- Gear cases are bolted to a hollow steel beam at the rear of a planting machine. This piece lets each bolt be fully tightened without crushing the beam.
- Datum: the beam's rear face, on the bolt's axis.
- The beam is 50 mm deep along the bolt, with 4 mm walls. Its holes can be drilled to suit.
- An M8 bolt passes through with its head on the front face and screws into the case behind. Its full clamping force is 17 kN.
- The closest bolts are 20 mm apart.
- Both beam faces must stay flat for the case and the bolt head.
- Muddy water must not enter the beam at the bolt holes.
- 1,600 a year.

The clamping force should run straight from the bolt head to the case. A tube round the bolt does that if it is exactly as long as the beam is deep, so it is sawn to 50 mm.

The bore is 9 mm, which clears an M8 bolt. With a 2 mm wall the outside is 13 mm and the steel area is 69 mm². Seventeen kilonewtons then press it with 246 MPa; S355 stands that, whereas mild steel at 235 MPa would yield.

A thicker tube would work too, but at 20 mm spacing the 13 mm size leaves about 7 mm of beam wall between neighbours. The sleeve is welded in at both faces and dressed flush, which seals the beam against mud and leaves flat seats. Plain sawn tube needs no turning, and at 1,600 a year that keeps it quick.

CAD program (CadQuery, mm):

```python
"""Beam sleeve."""

import cadquery as cq

BEAM = (50, 70, 4)


def round_tube(d, wall, length, start=0):
    return (
        cq.Workplane("XY")
        .workplane(offset=start)
        .circle(d / 2)
        .circle(d / 2 - wall)
        .extrude(length)
    )


result = round_tube(13, 2, BEAM[0])
```
